When a drone's arm is swung up, this latch has to catch by itself and hold it; one thumb releases it. Datum: the latch's 3 mm pivot pin, x away from the hub, z up. The pin sits in two ears 10.4 mm apart. The hub's ridge is 5 mm thick, with its back face at x = −12.0 and its top at z = 1.5; behind it the deck lies at z = −2.5. The arm's top is at z = −5.5. A spring 6 mm in diameter stands at x = 13, with its foot at z = −8, and pushes up with 12 N when it is 12.5 mm long. The thumb should need no more than 5 N to start. A dome's edge lies at x = −18.6. A hard landing pulls the arm off the ridge with about 200 N. Wet, dirty surroundings. 600 a year.

It becomes a rocker: hook over the ridge, pivot, spring, thumb tail. The side view holds almost all the shape, so I mill it from flat 6061 bar, 10 mm wide for 0.2 mm of play on each side.

The hook reaches 2.8 mm down behind the ridge. Its face is raked by 6°, so it enters with 0.3 mm to spare and ends 0.03 mm from the ridge, when the latch's foot rests on the arm. The pin's hole adds 0.05 mm, so the arm keeps about 0.08 mm of play at the hook. It touches near the ridge's top, 1.5 mm above the pivot. The rake tips the push upward, so its line passes only 0.2 mm above the pivot, but the arm's pull still turns the latch shut. A sloped nose rides over the ridge when the arm comes up.

Above the ridge the hook's neck is 3.3 mm thick. 200 N, 3.4 mm off its centre, gives about 43 MPa.

The tail's rounded tip is centred 39 mm from the pivot, three times the spring's distance, so the thumb starts it with 4 N, but only while the other hand lifts the arm. Left hanging, the arm (about 0.95 kg, centred 0.4 m from its hinge) pulls at the hook, 53 mm above that hinge, with about 70 N. At a friction of 0.3 the thumb then needs about 11 N, more than the 5 N allowed, and the arm drops once it is free. So lift the arm first. The tail stops on the arm after about 17°, with the hook clear. A round pocket keeps the spring in place.

The part in CadQuery (millimetres):

```python
"""Latch. A rocker: the thumb presses its tail and lifts the hook from behind the hub's ridge. Origin on its pin."""

import math
import cadquery as cq


def tan(angle):
    return math.tan(math.radians(angle))


SOCKET_TOP = 19
LATCH_PIVOT = (7, 24.5)
LATCH_PIN_D = 3
LATCH_WIDTH = 10
LATCH_TIP, LATCH_TIP_R = (46, 32), 1.5
HOOK_X, HOOK_Z, HOOK_RAKE, HOOK_ROOF, LATCH_TOP = -5.3, 23.2, 6, 27.7, 31  # the hook enters with 0.3 to spare and its rake takes up all but 0.03 of that; it bears above its pin, so load keeps it shut
SPRING_X, SPRING_SEAT, SPRING_Z = 20, 6.6, 16.5
SPRING_FITTED = 12.5


def outline(points, radii=None):
    """A closed sketch through points; radii rounds the corners of those indices."""
    sketch = cq.Sketch().polygon([*points, points[0]])
    for index, radius in (radii or {}).items():
        corner = cq.selectors.NearestToPointSelector((*points[index], 0))
        sketch = sketch.reset().vertices(corner).fillet(radius)
    return sketch.reset()


def side_view(width):
    """A workplane for side views (x, z), to be extruded by width so that they lie evenly to both sides."""
    return cq.Workplane("XZ", origin=(0, width / 2, 0))


tip_x, tip_z = LATCH_TIP
points = [(HOOK_X, HOOK_Z), (HOOK_X + (HOOK_ROOF - HOOK_Z) * tan(HOOK_RAKE), HOOK_ROOF), (2.5, HOOK_ROOF), (2.5, SOCKET_TOP), (4.5, SOCKET_TOP), (12, 22.5), (tip_x, tip_z - LATCH_TIP_R), (tip_x, tip_z + LATCH_TIP_R),
          (14, LATCH_TOP), (-10, LATCH_TOP), (-10, 26.5), (HOOK_X - 1.4, HOOK_Z)]

side = outline([(x - LATCH_PIVOT[0], z - LATCH_PIVOT[1]) for x, z in points], {1: 1.6, 2: 1.6, 5: 8, 8: 20, 9: 2})
piece = side_view(LATCH_WIDTH).placeSketch(side).extrude(LATCH_WIDTH)
tip = (
    side_view(LATCH_WIDTH)
    .moveTo(tip_x - LATCH_PIVOT[0], tip_z - LATCH_PIVOT[1])
    .circle(LATCH_TIP_R)
    .extrude(LATCH_WIDTH)
)
pin_hole = side_view(LATCH_WIDTH).circle((LATCH_PIN_D + 0.1) / 2).extrude(LATCH_WIDTH)
spring_seat = (
    cq.Workplane("XY", origin=(SPRING_X - LATCH_PIVOT[0], 0, SPRING_Z + SPRING_FITTED - LATCH_PIVOT[1]))
    .circle(SPRING_SEAT / 2)
    .extrude(-6)
)

result = piece.union(tip).cut(pin_hole).cut(spring_seat)
```
